Design the last gear of a small steering servo. It turns the output shaft and helps to keep it in its bearing. Datum: the bearing's lower face; depths go down from there.

- Shaft seat: from 0 to 2.05 deep, knurled to 2.76 mm, with two flats 2.18 mm apart. The gear goes on from below and must stay on.
- Bearing: inner ring 4 mm outside, outer ring 5 mm inside. Only the inner ring may be touched.
- Driving pinion: 7 teeth, module 0.3, 20°, profile shift +0.55, from 0.1 to 2.3 deep, 4.05 mm away. The ratio is 20:7.
- Output torque up to 0.158 N m, reversing, ±60°.
- Housing radius 3.22 mm; another gear turns from 2.15 down.
- Greased; 3,000 a year.

0.158 N m at a pitch radius of 3 mm is 53 N on one or two small teeth, reversed at every steering move. Hobbed and case-hardened 16MnCr5 suits that. At module 0.3 the 20 teeth measure 6.27 mm over the tips and clear the housing by 0.085 mm. A shift of −0.55 pairs with the pinion's +0.55.

The teeth are 1.95 mm wide, all that the height allows once the bearing is cleared. A 3.8 mm hub stands 0.1 mm above them, so the gear meets the 4 mm inner ring and nothing else.

The bore separates two jobs. Its round part, 2.7 mm, is 0.06 mm tight on the knurl and keeps the gear on the shaft. Two broached flats carry the torque, so that reversals don't work the knurl loose. They are 2.16 mm apart, 0.02 mm tight on the shaft's flats, so that even with each pair 0.01 mm out there is no play. Flats 2.2 mm apart go on more easily but have 0.02 mm of play: the knurl then takes every reversal first, and once it slips the gear rocks 0.7° either way. The bearing side of the bore has a wide chamfer, as that side goes onto the shaft first.

The part in CadQuery (millimetres):

```python
"""Output gear. Z = 0 is its lower face, 2.05 mm below the bearing's lower face; +Z goes up to the bearing."""

from math import acos, cos, radians, sin, sqrt, tan
import cadquery as cq

LEAD_IN = 0.15
PAD_H = 0.15
WHEEL_ROOM_H = 2.95
GEAR_ROOM_H = 5


class Gear:
    def __init__(
        self,
        teeth,
        module,
        shift,
        tip_d,
        bottom,  # heights over the gearbox's floor, which lies 5 mm below the bearing's lower face
        top,
        thinning=0.008,  # off each tooth, for backlash
        dedendum=1.35,
        undercut=0,
        root_round=0.25,  # the height of the round root, in modules
    ):
        self.teeth = teeth
        self.module = module
        self.shift = shift
        self.tip_d = tip_d
        self.bottom = bottom
        self.top = top
        self.thinning = thinning
        self.dedendum = dedendum
        self.undercut = undercut
        self.root_round = root_round

    @property
    def pitch_d(self):
        return self.teeth * self.module

    @property
    def root_d(self):
        return self.pitch_d + 2 * self.module * (self.shift - self.dedendum)

    @property
    def width(self):
        return self.top - self.bottom


HOBBED = {"thinning": 0.01, "dedendum": 1.25}
FIRST_WHEEL = Gear(54, 0.12, -0.5, 6.61, PAD_H, 0.5)
FIRST_PINION = Gear(9, 0.15, 0.45, 1.765, FIRST_WHEEL.top, 1.7)
THIRD_WHEEL = Gear(41, 0.15, -0.4, 6.3, FIRST_PINION.top, 2.7, dedendum=1.25, root_round=0.55)
THIRD_PINION = Gear(7, 0.3, 0.55, 2.93, THIRD_WHEEL.top, 4.9, **HOBBED)
OUTPUT_GEAR = Gear(20, 0.3, -0.55, 6.27, WHEEL_ROOM_H, THIRD_PINION.top, undercut=0.025, **HOBBED)
PRESSURE_ANGLE = 20
GEAR_BORE = 2.7
HUB_D = 3.8
DRIVE_FLATS = 2.16  # 0.02 tight on the shaft's flats, so that these carry the torque without play
SEAT_L = GEAR_ROOM_H - OUTPUT_GEAR.bottom


def tooth_outline(gear):
    """Involute teeth, the first of them on +X."""
    angle = radians(PRESSURE_ANGLE)
    base, tip, root = gear.pitch_d / 2 * cos(angle), gear.tip_d / 2, gear.root_d / 2
    thickness = gear.module * (radians(90) + 2 * gear.shift * tan(angle)) - gear.thinning
    hollow = root + gear.root_round * gear.module
    foot = max(base, hollow)

    def half(radius):
        roll = acos(min(base / radius, 1))
        return thickness / gear.pitch_d + tan(angle) - angle - tan(roll) + roll

    def at(radius, turn):
        return radius * cos(turn), radius * sin(turn)

    step, neck = radians(360 / gear.teeth), half(foot) - gear.undercut / hollow
    flank = [foot + (tip - foot) * (k / 4) ** 2 for k in range(5)]
    outline = cq.Workplane("XY").moveTo(*at(hollow, -neck))
    for middle in (k * step for k in range(gear.teeth)):
        rising = [at(r, middle - half(r)) for r in flank]
        falling = [at(r, middle + half(r)) for r in reversed(flank)]
        if hollow < foot:
            outline = outline.lineTo(*rising[0])
        outline = (
            outline.threePointArc(rising[1], rising[2])
            .threePointArc(rising[3], rising[4])
            .threePointArc(at(tip, middle), falling[0])
            .threePointArc(falling[1], falling[2])
            .threePointArc(falling[3], falling[4])
        )
        if hollow < foot:
            outline = outline.lineTo(*at(hollow, middle + neck))
        outline = outline.threePointArc(at(root, middle + step / 2), at(hollow, middle + step - neck))
    return outline.close()


def drive_outline(diameter, across):
    """The output gear's seat, with its two flats."""
    x, y = sqrt(diameter**2 - across**2) / 2, across / 2
    return (
        cq.Workplane("XY")
        .moveTo(-x, -y)
        .lineTo(x, -y)
        .threePointArc((diameter / 2, 0), (x, y))
        .lineTo(-x, y)
        .threePointArc((-diameter / 2, 0), (-x, -y))
        .close()
    )


lead_in_r = GEAR_BORE / 2 + LEAD_IN
lead_in = cq.Solid.makeCone(0, lead_in_r, lead_in_r, pnt=cq.Vector(0, 0, SEAT_L - lead_in_r))

result = (
    tooth_outline(OUTPUT_GEAR)
    .extrude(OUTPUT_GEAR.width)
    .union(cq.Workplane("XY").circle(HUB_D / 2).extrude(SEAT_L))
    .cut(drive_outline(GEAR_BORE, DRIVE_FLATS).extrude(SEAT_L))
    .cut(cq.Workplane(obj=lead_in))
)
```
